- This is the shelf for the avionics of a spraying drone, above its live power board.
- It closes a hexagonal bay, 164 mm across flats with flats toward ±x, whose wall is 2.2 mm thick and level with the screw posts. A notch 33 mm wide in the middle of each side lets an arm's wires in.
- Four posts with M3 inserts stand on an 84 mm radius, at 30, 150, 210 and 330 degrees.
- On top, held by foam tape: a flight controller of 72 x 46 mm at (0, -50), a power module of 44 x 32 mm at (-32, 46) and a receiver of 44 x 26 mm at (32, 46). Together they weigh 158 g.
- Cables rise at the centre through a bought grommet for a 30 mm hole in a 2 mm panel.
- The 44 V board below must stay insulated from the metal cases of the controller and the power module.
- Dry, closed space, up to 45 °C outside.
- Yearly need: 3,000.

A flat, insulating plate is all this needs. Phenolic laminate does not conduct, and a router cuts it from sheet with no mould to pay for. The grommet sets the thickness at 2 mm, which is ample for 158 g.

The hexagon is 168 mm across flats. It laps 2 mm onto the bay's wall on every side, so the wall supports the edge between the screws. The corners are rounded to 10 mm and still cover the bay's corners. Four 3.4 mm holes match the posts, and a 30 mm hole at the centre takes the grommet. There are also four slots of 20 x 8 mm at (±58, ±14). All three modules lie wholly on the plate and clear of the grommet's hole.

The part in FreeCAD (millimetres):

```python
"""Deck."""

import math
import FreeCAD as App
import Part
from FreeCAD import Vector

M3_CLEAR = 3.4
BAY_POSTS = [(84, angle) for angle in (30, 150, 210, 330)]  # radius, angle
DECK_T, DECK_FLAT, DECK_HOLE, DECK_CORNER, DECK_SLOT = 2, 84, 30, 10, (20, 8)
DECK_SLOTS = [(sx * 58, y) for sx in (-1, 1) for y in (-14, 14)]


def polar(radius, angle):
    return radius * math.cos(math.radians(angle)), radius * math.sin(math.radians(angle))


def regular(sides, across_flats):
    """A regular polygon with a flat toward +x."""
    return [polar(across_flats / 2 / math.cos(math.pi / sides), (k + 0.5) * 360 / sides) for k in range(sides)]


def slot(x, y, length, width, height):
    """An upright slot cutter, long along x, centred on x, y."""
    r = width / 2
    c = length / 2 - r
    outline = Part.Wire([
        Part.LineSegment(Vector(x - c, y - r, 0), Vector(x + c, y - r, 0)).toShape(),
        Part.Arc(Vector(x + c, y - r, 0), Vector(x + c + r, y, 0), Vector(x + c, y + r, 0)).toShape(),
        Part.LineSegment(Vector(x + c, y + r, 0), Vector(x - c, y + r, 0)).toShape(),
        Part.Arc(Vector(x - c, y + r, 0), Vector(x - c - r, y, 0), Vector(x - c, y - r, 0)).toShape(),
    ])
    return Part.Face(outline).extrude(Vector(0, 0, height))


points = [Vector(x, y, 0) for x, y in regular(6, 2 * DECK_FLAT)]
plate = Part.Face(Part.makePolygon(points + points[:1])).extrude(Vector(0, 0, DECK_T))
corners = [e for e in plate.Edges if abs(e.CenterOfMass.z - DECK_T / 2) < 0.01]
plate = plate.makeFillet(DECK_CORNER, corners)

cuts = [Part.makeCylinder(DECK_HOLE / 2, DECK_T)]
cuts += [slot(x, y, *DECK_SLOT, DECK_T) for x, y in DECK_SLOTS]
cuts += [Part.makeCylinder(M3_CLEAR / 2, DECK_T, Vector(*polar(*post), 0)) for post in BAY_POSTS]
deck = plate.cut(cuts)

result = deck
Part.show(result)
```
